This part closes the underside of a flat gearbox that turns a robot's side brush. Positions are from the motor's axis, x toward the brush; 100,000 a year.

- The gearbox's rim follows arcs of radius 13 about x 0 and 17.6 about x 33, joined by tangents. The chassis floor lies 1.8 mm below the rim.
- The brush's nylon spindle, 8 mm across, leaves at x 33 and needs its lower bearing here. The floor has an 11.8 mm hole for it and is 1.4 mm thick there.
- The free end of a 2 mm gear pin needs support at x 15.
- Screws of 2.2 mm enter the gearbox at x −9.6 and x 51.8. Their heads lie in pockets of the floor, 5.2 mm across and 2 mm deep.
- Chassis posts, up to 4.8 mm across, pass through at x 21.5, y ±15.8.
- The spindle runs at 170 rpm, with up to 0.08 N·m from a gear of 15 mm radius.
- Dust and hair are about, and nobody will oil it. A felt washer 14 mm across turns with the brush, pressed against the floor's far side and the bearing's end.

A plate of plain ABS would need a bush for the spindle. Acetal can be the bearing itself, dry against nylon. The gear pushes with 0.08 / 0.015 = 5.3 N, and the bristles add about a newton. Over 8 × 3.2 mm that is some 0.25 MPa, at a rubbing speed of 0.07 m/s, which is light duty.

The plate fills the 1.8 mm between rim and floor. That alone is a short bearing, so a boss 11.5 mm across carries the bore 1.4 mm further, through the floor's hole and flush with its far side.

The outline follows the gearbox and swells round the posts and the far screw. The posts' holes are 5.1 mm, so the posts pass freely. The pin's hole is 2.05 mm, close enough to keep the gear upright. Everything lies along one direction, so a two-part mould makes it without slides.

CAD program (FreeCAD, mm):

```python
"""Brush gearbox plate. z = 0 is the motor's face and z points down: the gearbox's rim is at 10.5, the chassis floor at 12.3.

FLOOR, BOX_TOP (the motor's face) and HUB_DISH's second number (the floor's far side at the spindle) are heights above the ground.
"""

import math
import FreeCAD as App
import Part
from FreeCAD import Vector

RIB_DRAFT = 0.6
SMALL, LARGE = 2.2, 2.9  # thread-forming screws
CLEAR = {SMALL: 2.5, LARGE: 3.2}
BOSS = {SMALL: 4.6, LARGE: 6}
FLOOR = 12.5
FINE = 0.5
PINION = 10
FIRST = (50, 12)
BRUSH_GEAR = 60
FIRST_AT = FINE * (PINION + FIRST[0]) / 2
GEAR_PIN = 2
BRUSH_AT = FIRST_AT + FINE * (FIRST[1] + BRUSH_GEAR) / 2
BOX_RIM, BOX_PLATE, BOX_ENDS = 10.5, 1.8, (13, 17.6)
BOX_TOP = FLOOR + BOX_PLATE + BOX_RIM
BOX_SCREWS, BOX_POSTS = [(-9.6, 0), (BRUSH_AT + 18.8, 0)], [(21.5, 15.8), (21.5, -15.8)]  # two screws shut the box; it is screwed down on two posts of the chassis
SPINDLE_D = 8
SPINDLE_BOSS = 11.5
HUB_DISH = (22, 11.1)


def tan(angle):
    return math.tan(math.radians(angle))


def pear(length, radii, z):
    """Two circles, length apart along x, and their tangents."""
    r0, r1 = radii
    way = math.pi / 2 + math.asin((r1 - r0) / length)
    c, s = math.cos(way), math.sin(way)
    small_top, small_bottom = Vector(r0 * c, r0 * s, z), Vector(r0 * c, -r0 * s, z)
    large_top, large_bottom = Vector(length + r1 * c, r1 * s, z), Vector(length + r1 * c, -r1 * s, z)
    small = Part.Arc(small_top, Vector(-r0, 0, z), small_bottom)
    large = Part.Arc(large_bottom, Vector(length + r1, 0, z), large_top)
    return Part.Face(Part.Wire([
        small.toShape(),
        Part.LineSegment(small_bottom, large_bottom).toShape(),
        large.toShape(),
        Part.LineSegment(large_top, small_top).toShape(),
    ]))


def pegs(points, d, z0, z1):
    """Round posts or holes, d across."""
    return [Part.makeCylinder(d / 2, z1 - z0, Vector(x, y, z0)) for x, y in points]


def drafted_peg(x, d, z0, z1, angle):
    """A round post or hole on the x axis, d across at z0."""
    return Part.makeCone(d / 2, d / 2 - (z1 - z0) * tan(angle), z1 - z0, Vector(x, 0, z0))


plate_top = BOX_RIM + BOX_PLATE
plate = pear(BRUSH_AT, BOX_ENDS, BOX_RIM).extrude(Vector(0, 0, BOX_PLATE))

# the screw's ear is turned to keep its seam inside the plate
ear = pegs(BOX_SCREWS[1:], BOSS[SMALL] + 1, BOX_RIM, plate_top)[0]
ear.rotate(Vector(BOX_SCREWS[1][0], BOX_SCREWS[1][1], 0), Vector(0, 0, 1), 180)
plate = plate.multiFuse([ear] + pegs(BOX_POSTS, BOSS[SMALL] + 2.8, BOX_RIM, plate_top)).removeSplitter()

boss = drafted_peg(BRUSH_AT, SPINDLE_BOSS, BOX_RIM + 1, BOX_TOP - HUB_DISH[1], RIB_DRAFT)
plate = plate.fuse(boss).removeSplitter()

holes = pegs(BOX_POSTS, BOSS[SMALL] + 0.5, 0, BOX_TOP)
holes.append(drafted_peg(BRUSH_AT, SPINDLE_D + 0.15, BOX_RIM, BOX_TOP, -RIB_DRAFT))
holes += pegs([(FIRST_AT, 0)], GEAR_PIN + 0.05, 0, BOX_TOP)
holes += pegs(BOX_SCREWS, CLEAR[SMALL], 0, BOX_TOP)
for hole in holes:
    plate = plate.cut(hole)

result = plate.removeSplitter()
Part.show(result)
```
